- End board, with the handle, of a serving tray that carries 10 kg and is lifted by both ends.
- Datum: the middle of the tray's underside; heights are from there.
- The boards flare outward by 18°. This one's outer face starts 240 mm from the middle.
- Long rails: 10 mm thick, 33 mm high, outer faces 352 mm apart at the underside. Their ends are cut to the same slant and butt against this board.
- From each rail end two 5 mm dowels stand out level by 6 mm, at heights 15 and 26 mm, and 175.6 and 179.2 mm from the tray's centreline.
- Floor panel: 4 mm thick, underside at height 4 mm, ending 235.6 mm from the middle.
- It stands before guests, is held in bare hands and is wiped wet.
- 400 a year.

For something guests see and hands hold, I take varnished beech, 10 mm thick like the rails. The slanted foot and the floor's groove are moulded along the length of the stock. Boards are then sawn off, routed and drilled.

The groove is 5 mm deep and 4.2 mm high, so the panel is glued in and helps to carry the load. Moulded in the length, it runs out at both ends and shows there as a small notch, which I accept.

The top rises in an arch from 36 to 68 mm, measured up the slant. That makes room for a hand slot of 92 x 25 mm with about 19 mm of wood above it. Half the load, some 60 N, is little for that bridge. The edges of both faces are rounded 2 mm for the fingers, except along the foot: the model leaves those sharp, and they must be sanded round to about 0.5 mm before varnishing.

The board's outer face stands 3.2 mm proud of the rails at each side. Its ends are square to its faces, so 1 mm of that is lost at the joint. If it stood only 2 mm proud, the 2 mm round there would start under the rail's end and leave a gap 1.1 mm wide and up to 0.3 mm deep, which takes in water. With 3.2 mm, the board keeps 2.2 mm at the joint, and its flat reaches 0.1 mm past the rails. Its dowel holes are 6.5 mm deep, and their points leave about 2 mm of wood outside.

The model, in CadQuery:

```python
"""Tray end, in its own frame: the origin is the middle of its outer face's lower edge, 240 mm out from the tray's datum.

x runs along the board, y up its slant and z outward.
"""

import math
import cadquery as cq

HALVES = (-1, 1)
BOND = 0.2
TRAY_HALF = (240, 176)
TRAY_HIGH = 33
TRAY_FLARE = 18
TRAY_BOARD = 10
TRAY_ARCH, TRAY_PROUD, TRAY_EDGE, GRIP, GRIP_AT = 68, 3.2, 2, (92, 25), 36  # measured up the slant of an end; so far proud, its flat covers the rails' ends
TRAY_FLOOR, FLOOR_LIP, TRAY_GROOVE = 4, 4, 5  # the floor's groove runs out at the corners
DOWEL, DOWEL_OUT, DOWELS_Z = (5, 25), 6, (15, 26)
FAR = 400  # clear of any piece


def blind_hole(d, deep):
    """It opens at z = 0, or on a slanted face near it, and ends in the drill's point."""
    return (
        cq.Workplane("XZ")
        .polyline([(0, d), (0, -deep - d / 2 * POINT), (d / 2, -deep), (d / 2, d)])
        .close()
        .revolve(360, (0, 0), (0, 1))
    )


POINT = math.tan(math.radians(31))  # a 118 degree drill's point, for each mm of radius
FLARE = math.tan(math.radians(TRAY_FLARE))
SLANT = math.sin(math.radians(TRAY_FLARE))
UPRIGHT = math.cos(math.radians(TRAY_FLARE))
WIDE = TRAY_BOARD / UPRIGHT  # the board's thickness, measured level


def board_section():
    """Out from the tray, and up: a flared board with a level foot and a groove for the floor."""
    foot, lip, roof = [(up * FLARE - WIDE, up) for up in (0, FLOOR_LIP, FLOOR_LIP + TRAY_FLOOR + BOND)]
    return [(0, 0), foot, lip, (lip[0] + TRAY_GROOVE, lip[1]), (lip[0] + TRAY_GROOVE, roof[1]), roof]


def end_section():
    """The same board seen along an end's own x: up its slant, and outward."""
    foot = [(out * SLANT + up * UPRIGHT, out * UPRIGHT - up * SLANT) for out, up in board_section()]
    return foot + [(TRAY_ARCH + 1, -TRAY_BOARD), (TRAY_ARCH + 1, 0)]


# where the dowels leave the rails, on the end's inner face
END_HOLES = [
    (half * (TRAY_HALF[1] + z * FLARE - WIDE / 2), z / UPRIGHT - TRAY_BOARD * FLARE, -TRAY_BOARD)
    for half in HALVES
    for z in DOWELS_Z
]

low, shoulder = TRAY_HALF[1] + TRAY_PROUD, TRAY_HIGH + 3

grip = cq.Workplane("XY").center(0, GRIP_AT).slot2D(*GRIP).extrude(-TRAY_BOARD)
section = cq.Workplane("YZ").polyline(end_section()).close().extrude(FAR, both=True)

end = (
    cq.Workplane("XY")
    .moveTo(low + shoulder * SLANT, shoulder)
    .threePointArc((0, TRAY_ARCH), (-low - shoulder * SLANT, shoulder))
    .lineTo(-low + 8 * SLANT, -8)
    .lineTo(low - 8 * SLANT, -8)
    .close()
    .extrude(-TRAY_BOARD)
    .edges("|Z")
    .edges(">Y")
    .fillet(4)
    .cut(grip)
    .faces("|Z")
    .edges()
    .fillet(TRAY_EDGE)
    .intersect(section)
)

hole = blind_hole(DOWEL[0], DOWEL_OUT + 0.5).val()
for at in END_HOLES:
    # the dowels lie level in the tray, so they slant in the board
    plane = cq.Plane(origin=at, xDir=(1, 0, 0), normal=(0, -SLANT, -UPRIGHT))
    end = end.cut(cq.Workplane(obj=hole.moved(cq.Location(plane))))

result = end
```
